- Takes one motor's torque to two belts, so that both ends of a bridge move alike.
- Positions from the motor end: coupling hub 0 to 12 mm; belt pulleys centred at 23 and 867; ball bearings 10 × 26 × 8 starting at 44, 154, 728 and 838.
- Coupling, pulleys and bearings all have a 10 mm bore. Each pulley has one M4 set screw, at 38 and at 852. Set collars at 144 to 154 and 736 to 746 keep the line from shifting.
- Torque: 2 N m from the motor, up to 1.25 N m of it for the far pulley. Each pulley moves its belt 60 mm a turn. Belt pull up to 300 N on a pulley.
- The far belt may lag the near one by 0.15 mm at most under full torque.
- 700 rpm, reversing often, indoors.
- 300 a year.

Twist decides here, not strength. With 1.25 N m over the 844 mm between the pulleys, a 10 mm shaft turns by 1,250 × 844 / (80,000 × 982) = 0.013 rad, or 0.13 mm at the belt. An 8 mm shaft would lag 0.31 mm. The bending stress at the outer bearing is 300 × 25 / 98 = 76 MPa, which is low for this steel.

I take bar that is sold hardened and ground. Its surface fits bearings, pulleys and coupling as it comes, so one diameter runs from end to end and nothing has to be turned. It is sawn with an abrasive wheel to 879 mm, 2 beyond the far pulley, and both ends get 0.8 chamfers to lead the bearings on.

Under each pulley's set screw lies a flat, 0.5 deep and 11 long. It keeps the screw from slipping and leaves its burr below the surface, so the pulley still comes off. The flats are ground, because the skin is too hard to mill easily.

CAD program (CadQuery, mm):

```python
"""Cross shaft."""

import cadquery as cq

Y_SPAN = 390
CROSS_D, CROSS_ENDS = 10, (-445, 434)  # ends from midway between the pulleys
SHAFT_CHAMFER = 0.8


def shaft(d, length):
    return cq.Workplane("XY").circle(d / 2).extrude(length).faces("<Z or >Z").edges().chamfer(SHAFT_CHAMFER)


CROSS_L = CROSS_ENDS[1] - CROSS_ENDS[0]
CROSS_FLATS = [(-Y_SPAN - 23 - CROSS_ENDS[0], -Y_SPAN - 12 - CROSS_ENDS[0]), (Y_SPAN + 12 - CROSS_ENDS[0], Y_SPAN + 23 - CROSS_ENDS[0])]

# Flats for the set screws of both pulleys
result = shaft(CROSS_D, CROSS_L)
for z0, z1 in CROSS_FLATS:
    flat = (
        cq.Workplane("XY", origin=(CROSS_D / 2 - 0.5, 0, z0))
        .box(CROSS_D / 2 + 0.5, 2 * CROSS_D, z1 - z0, centered=(False, True, False))
    )
    result = result.cut(flat)
```
